A two-wheeled toy needs a third point to stand on, and this piece is it. It sits under the tail, 59.5 mm behind the wheel axle, and slides on hard floors. It carries about 0.3 N, a tenth of the toy's weight.

The seat is a flat boss, 7.3 mm across, whose face is 3.5 mm above the floor. The belly around it is 0.5 mm higher. Through the boss goes a slot of 4.2 x 2.8 mm, 3.4 mm deep, open to the inside of the body. Fit it from below by hand, without tools.

When the toy spins on the spot the skid moves sideways at about 0.55 m/s, and it also meets floor strips 2 mm high from any side. Yearly need: 100,000.

Strips come from every side, so the skid is a round button 11 mm across with a ramp all round. Its edge is 2.7 mm above the floor, over the 2 mm strip, and the ramp runs down to a rounded foot.

Two prongs snap through the slot. Their barbs stand 0.45 mm out and catch 0.1 mm beyond the boss. To pass, each prong bends in by 0.35 mm. At 1.25 mm thick and 3.5 mm long, that strains it by 1.5 x 1.25 x 0.35 / 3.5² = 5.4%. Acetal takes this once, while ABS would whiten or crack. Acetal also slides well.

The injection mould parts through the middle of both prongs, so the barbs need no slides.

CAD program (build123d, mm):

```python
"""Skid. The origin is on the face of the boss, with z up, so the floor is at z = -3.5."""

import math
from build123d import *

DRAFT = 1.0
SKID_D = 11
SKID_H = 3.5
SKID_PEG = (4, 2.6)
SKID_GRIP = 3.4
SKID_BARB = 0.45


def lean(height, angle=DRAFT):
    return abs(height) * math.tan(math.radians(angle))


def inset(outline, distance):
    """The outline offset inward, with mitred corners."""
    sides = [Vector(b[0] - a[0], b[1] - a[1]) for a, b in zip(outline, outline[1:] + outline[:1])]
    hand = math.copysign(1, sum(p[0] * side.Y - p[1] * side.X for p, side in zip(outline, sides)))
    normals = [Vector(-side.Y, side.X).normalized() * hand for side in sides]
    moves = [(a + b) * distance / (1 + a.dot(b)) for a, b in zip(normals[-1:] + normals, normals)]
    return [(x + move.X, y + move.Y, *mark) for (x, y, *mark), move in zip(outline, moves)]


def facets(rings, curved=()):
    """A ruled loft through rings of points in space, with true planes where it can; curved: the places in a ring that lie on curves."""
    count = len(rings[0])
    corners = [k for k in range(count) if k not in curved]
    runs = [[k % count for k in range(a, b + 1)] for a, b in zip(corners, corners[1:] + [corners[0] + count])]
    rings = [[Vector(p) for p in ring] for ring in rings]
    rims = [[Edge.make_spline([ring[k] for k in run], parameters=list(range(len(run)))) if len(run) > 2 else Edge.make_line(ring[run[0]], ring[run[1]]) for run in runs] for ring in rings]
    faces = [Face(Wire(rims[0])), Face(Wire(rims[-1]))]
    for lower, upper in zip(rims, rims[1:]):
        for run, low, up in zip(runs, lower, upper):
            a, b, c, d = low @ 0, low @ 1, up @ 1, up @ 0
            flat = len(run) == 2 and abs((c - a).cross(d - b).normalized().dot(b - a)) < 1e-7
            faces.append(Face(Wire.make_polygon([a, b, c, d])) if flat else Face.make_surface_from_curves(low, up))
    return Solid(Shell(faces))


def tiers(levels, plane=Plane.XY):
    """A loft through (height, outline) levels."""
    return facets([[plane.from_local_coords((x, y, z)) for x, y, *_ in outline] for z, outline in levels], [k for k, p in enumerate(levels[0][1]) if len(p) > 2])


def pair(solid, about=Plane.YZ):
    return [solid, solid.mirror(about)]


def slab(outline, width, bevel):
    """A side view, extruded to both sides of y = 0 with draft and bevelled edges."""
    levels = [(0, outline), (width / 2 - bevel, inset(outline, lean(width / 2 - bevel, 1.5))), (width / 2, inset(outline, bevel * 0.6))]
    return tiers([(-z, points) for z, points in levels[:0:-1]] + levels, Plane.XZ)


w, catch = SKID_PEG[0] / 2, SKID_GRIP + 0.1
prong = [(0.75, -0.5), (w, -0.5), (w, catch), (w + SKID_BARB, catch), (w + SKID_BARB, catch + 0.3), (w - 0.15, catch + 1.3), (0.75, catch + 1.3)]
with BuildPart() as skid:
    with BuildSketch(Plane.XZ):
        with BuildLine():
            Polyline((0, -SKID_H), (0, 0.03), (SKID_D / 2, -0.09), (SKID_D / 2, -0.8), (2.3, 0.7 - SKID_H))  # a ramp all round
            TangentArc((0, -SKID_H), (2.3, 0.7 - SKID_H), tangent=(1, 0))
        make_face()
    revolve(axis=Axis.Z)
    add(pair(slab(prong, SKID_PEG[1], 0.15)))

result = skid.part
```
